Under the outlet of a 690 V busway the wrapped bar stack needs a second insulating wall against the earthed side channels. Origin at the stack's centre, z up.

The stack is 22 wide and 60.8 high. The channels' webs close to x ±11.4 and squeeze whatever lies between. Beyond y ±95 the stack wears a tape binding 0.5 thick, and the webs must bear evenly on both. Underneath, a hard strip has its top at z −30.9. At z 32 the webs turn outward into flanges over a shoulder of radius 1, with a sealing cord's groove starting at x ±18.7. The opening above is 190 long and at least 45 wide, with 3.5 corner radii. Live tabs stand up through it from the bars, and the nearest has its face at x 10.6, only 0.8 from the web. On the −x side, earth lugs leave the stack at z 30 and lie on the flange between y ±48.5 and ±80.5. Bars may reach 60 °C in normal running. 3,000 a year.

A wall without a joint under or beside the stack has to be one sheet, so I fold a trough from polyester film, die-cut flat and bent hot over a form.

The film is 0.5 thick, the same as the tape bindings, so the webs bed 0.1 into each and press evenly. The floor lies under the stack at z −30.4 to −30.9, right on the hard strip. Both sides rise to z 32 and turn outward over the shoulders, where earthed metal would otherwise come closest to the live tabs. These lips stop at x ±18, short of the cord grooves.

It is 189 long, which leaves 0.5 at each end before the bindings. On the −x side everything above z 30 is cut away beyond y ±48, so the earth lugs can pass and lie on bare flange.

The model, in CadQuery:

```python
"""Outlet trough. A second, unbroken wall between the tabs and the earthed webs, at its size before they press on it"""

import cadquery as cq

HEIGHT = 116
WALL = 3
SIDES = (-1, 1)
BAR_H = 60
BAR_T = 4
EARTH_T = 2
FILM = 0.4  # two full turns of 0.2 polyester, which start and end under the bar's lower edge: no lap adds to the stack's width
BINDING_T = 0.5  # two butted layers of 0.25 tape
STACK_PITCH = BAR_T + 2 * FILM
STACK_W = 4 * STACK_PITCH + EARTH_T + 2 * FILM
STACK_H = BAR_H + 2 * FILM
LIVE = ("L1", "L2", "L3", "N")
TAB_PITCH = 43
TAB_Y = {pole: (place - 1.5) * TAB_PITCH for place, pole in enumerate(LIVE)}
EARTH_Y = TAB_Y["N"]  # middles of the earth lugs, one at each end of the row of tabs
EARTH_L = 32
RAIL_RISE = 23  # of the housing covers' rails, beyond the covers' floors
WINDOW_W = 45
WINDOW_L = 190
WINDOW_R = 3.5
CHANNEL_H = HEIGHT - 2 * (RAIL_RISE + WALL)
SHOULDER_R = 1
TROUGH_T = BINDING_T
TROUGH_PLAY = 0.5
TROUGH_L = WINDOW_L - 2 * TROUGH_PLAY
TROUGH_LIP_X = 18
TROUGH_NOTCH_Y = EARTH_Y - EARTH_L / 2 - TROUGH_PLAY  # the earth side's lip ends short of the lugs


inner, outer, floor, lip = STACK_W / 2, STACK_W / 2 + TROUGH_T, -STACK_H / 2, CHANNEL_H / 2
trough = (
    cq.Workplane("XZ")
    .moveTo(0, floor)
    .lineTo(inner - TROUGH_T, floor)
    .tangentArcPoint((inner, floor + TROUGH_T), relative=False)
    .lineTo(inner, lip - SHOULDER_R)
    .tangentArcPoint((outer + SHOULDER_R, lip + TROUGH_T), relative=False)
    .lineTo(TROUGH_LIP_X, lip + TROUGH_T)
    .lineTo(TROUGH_LIP_X, lip)
    .lineTo(outer + SHOULDER_R, lip)
    .tangentArcPoint((outer, lip - SHOULDER_R), relative=False)
    .lineTo(outer, floor + TROUGH_T)
    .tangentArcPoint((outer - 2 * TROUGH_T, floor - TROUGH_T), relative=False)
    .lineTo(0, floor - TROUGH_T)
    .close()
    .extrude(TROUGH_L / 2, both=True)
    .mirror("YZ", union=True)
)
trough = trough.edges("|Z").edges(">X").fillet(WINDOW_R)

notches = (
    cq.Workplane("XY", origin=(0, 0, BAR_H / 2))
    .pushPoints([(-WINDOW_W / 2, end * (TROUGH_NOTCH_Y + TROUGH_L) / 2) for end in SIDES])
    .rect(WINDOW_W, TROUGH_L - TROUGH_NOTCH_Y)
    .extrude(WALL)
)

result = trough.cut(notches)
```
